The carriage of a light linear axis rolls on four equal wheels along an anodised aluminium rail, in dusty rooms and without grease. That makes 1200 wheels a year.
- Track: a 90 degree V groove in the rail's side, 9.16 mm wide at the face and 6.25 mm wide at 1.46 mm depth.
- The axle stands square to the travel, 5.9 mm outside the rail's face, and can be pressed about 0.1 mm closer.
- Bearings: two, 5 x 10 x 4 mm, with a shim 8 mm across and 1 mm thick between their inner rings. The stack is clamped on an M5 screw, between a second such shim and a lock nut whose face is 8 mm across, and the wheel must not rub on the parts that clamp it.
- Load: up to 10 N along the axle, either way.
- Speed: 333 mm/s along the rail.

Acetal runs dry and quietly on anodised aluminium, and it turns cleanly from rod. The wheel is 15.2 mm across with 45 degree flanks and a 5.8 mm flat rim. The rim passes into the 6.25 mm throat without touching its sides, so the flanks carry the load and centre the wheel along its axle.

A bearing is pressed in from each side. The seats are 9.92 mm, 0.08 mm under the bearing. Between them a 1 mm rib, as thick as the shim, keeps the outer rings apart and takes the load along the axle. Its 8.8 mm bore clears the 8 mm shim.

The wheel is 8.8 mm wide against a bearing stack of 9 mm, so each bearing stands 0.1 mm proud and the shim and nut that clamp the stack clear the wheel. Their faces are 8 mm across, inside the outer rings' 8.8 mm, so they touch only the inner rings. A 0.3 mm lead-in starts each bearing straight.

CAD program (CadQuery, mm):

```python
"""V wheel."""

import cadquery as cq

SHIM_T = 1
LEAD_IN = 0.3
MR105 = (5, 10, 4, 6.4, 8.8)
PRESS = 0.08  # of a bearing in acetal, on the diameter; the rib between the pair holds the acetal endways
WHEEL_D = 15.2
WHEEL_W = 8.8
WHEEL_FLAT = 5.8
RIB_T = SHIM_T  # between the outer rings of a bearing pair


def turned(profile):
    """A body of revolution about z through (radius, z) points."""
    return cq.Workplane("XZ").polyline(profile).close().revolve(360, (0, 0, 0), (0, 1, 0))


def bearing_housing(outside, width, bearing):
    """A seat from each side, with a rib between the outer rings. outside: from the end face to the middle."""
    seat, rib = (bearing[1] - PRESS) / 2, bearing[4] / 2
    half = [(rib, RIB_T / 2), (seat, RIB_T / 2), (seat, width / 2 - LEAD_IN), (seat + LEAD_IN, width / 2), *outside]
    return turned(half + [(r, -z) for r, z in half[::-1]])


flank = (WHEEL_W - WHEEL_FLAT) / 2  # 45 degrees, for the V-slot's lips

result = bearing_housing([(WHEEL_D / 2 - flank, WHEEL_W / 2), (WHEEL_D / 2, WHEEL_FLAT / 2)], WHEEL_W, MR105)
```
